Two upright pins join the halves of a 10 t mining loader, and each passes through one spherical bearing with a 90 mm bore and a 60 mm wide inner ring. Bearing, sleeves and shims form a stack 292 mm long between the outer faces of two bosses. The pin comes from below. The lower boss is 200 mm across, with six M12 threads on a 150 mm circle; on the upper boss lies a 20 mm cap with a central M20 × 50 bolt that must clamp the stack. The bosses are 70 mm long and end flush with the stack. The bearing takes 250 kN sideways and up to 150 kN along the pin, must be greased through the pin, by a button-head nipple M16 × 1.5 with a 16 mm head, and sits just above flying rock. Yearly need is 300.

Each boss carries 125 kN, centred 111 mm from the bearing's middle. That bends the pin with about 12 kNm, or 168 MPa at 90 mm diameter. 42CrMo4 bears this easily and takes an induction-hardened, ground surface. The shank is 89.98 mm, a close sliding fit in the bearing.

It is 291 mm long, 1 mm less than the stack, so the M20 bolt pulls the cap onto the stack and not onto the pin. A 190 × 20 mm head with six 13.5 mm holes bolts to the lower boss, stops the pin from turning and takes the thrust at 25 kN a bolt.

A 14.5 mm bore runs from the head to just past the middle, where a 6 mm cross hole feeds the bearing. The grease nipple sits in a well 36 mm wide and 13 mm deep, so rock can't knock it off. But its coupler, about 30 mm wide, slides on from the side, and a round well would leave only 10 mm beside the nipple's head, so the bearing couldn't be greased. The well is therefore milled out to one side, at the same width and depth, until it ends 45 mm from the pin's axis, which leaves 37 mm beside the head. It runs between two bolt holes and ends at the shank's edge, so the flange round it keeps its full 20 mm. A 5 × 0.5 mm relief under the head lets the grinding wheel run out.

The model, in FreeCAD:

```python
"""Hinge pin, drawn upside down: its head is on top here, and below in the machine. The origin lies on the axis, at the head's seat on the boss."""

import math
import FreeCAD as App
import Part
from FreeCAD import Vector

PIN_D = 90
FORK_GAP = 132
FORK_L = 80
GRIP = FORK_GAP + 2 * FORK_L
CAP_THREAD, GREASEWAY_D, NIPPLE_THREAD, NIPPLE_DEPTH, PIN_LEAD, RELIEF = 20, 14.5, 16, 14, (1.5, 4), (5, 0.5)
HINGE_BOSS_D = 200
HINGE_CAP_T = 20
HINGE_PCD = 150
HINGE_PLAY = 0.02
HINGE_GRIP = GRIP - 1
NIPPLE_WELL = (36, 13, 45)  # width, depth, and how far from the axis its long side ends
RIGHT = Vector(0, 1, 0)
UP = Vector(0, 0, 1)
DOWN = Vector(0, 0, -1)


def turned(profile):
    """The half section of a round piece, as (radius, height)."""
    points = [Vector(x, 0, z) for x, z in profile]
    return Part.Face(Part.makePolygon(points + points[:1]))


def headed_pin(d, grip, head_d, head_t, play, sunk):
    """A pin with a lead-in, a tapped end for its cap, and a greaseway from the head to the middle of the bearing."""
    r, h, (width, depth) = (d - play) / 2, head_d / 2, RELIEF
    pin = turned([(0, -grip), (r - PIN_LEAD[0], -grip), (r, PIN_LEAD[1] - grip), (r, -width), (r - depth, -width), (r - depth, 0), (h, 0), (h, head_t - 1),
                  (h - 1, head_t), (0, head_t)]).revolve(Vector(0, 0, 0), UP, 360)
    pin = pin.cut(Part.makeCylinder(CAP_THREAD / 2, 2.2 * CAP_THREAD, Vector(0, 0, -grip), UP))

    top = Vector(0, 0, head_t)
    pin = pin.cut(Part.makeCylinder(GREASEWAY_D / 2, head_t + grip / 2 + 10, top, DOWN))
    pin = pin.cut(Part.makeCylinder(NIPPLE_THREAD / 2, sunk + NIPPLE_DEPTH, top, DOWN))  # M16 x 1.5 for the grease nipple

    # the well is long to one side, where the coupler goes in beside the nipple
    wide, _, reach = NIPPLE_WELL
    w, far = wide / 2, reach - wide / 2
    a, b = Vector(w, 0, head_t), Vector(w, far, head_t)
    c, e = Vector(-w, far, head_t), Vector(-w, 0, head_t)
    well = Part.Wire([
        Part.LineSegment(a, b).toShape(),
        Part.Arc(b, Vector(0, reach, head_t), c).toShape(),
        Part.LineSegment(c, e).toShape(),
        Part.Arc(e, Vector(0, -w, head_t), a).toShape(),
    ])
    pin = pin.cut(Part.Face(well).extrude(Vector(0, 0, -sunk)))

    return pin.cut(Part.makeCylinder(6 / 2, r + 1, Vector(0, 0, -grip / 2), RIGHT))


part = headed_pin(PIN_D, HINGE_GRIP, HINGE_BOSS_D - 10, HINGE_CAP_T, play=HINGE_PLAY, sunk=NIPPLE_WELL[1])
for k in range(6):
    angle = math.radians(60 * k)
    at = Vector(HINGE_PCD / 2 * math.cos(angle), HINGE_PCD / 2 * math.sin(angle), HINGE_CAP_T)
    part = part.cut(Part.makeCylinder(13.5 / 2, HINGE_CAP_T, at, DOWN))

result = part.removeSplitter()
Part.show(result)
```
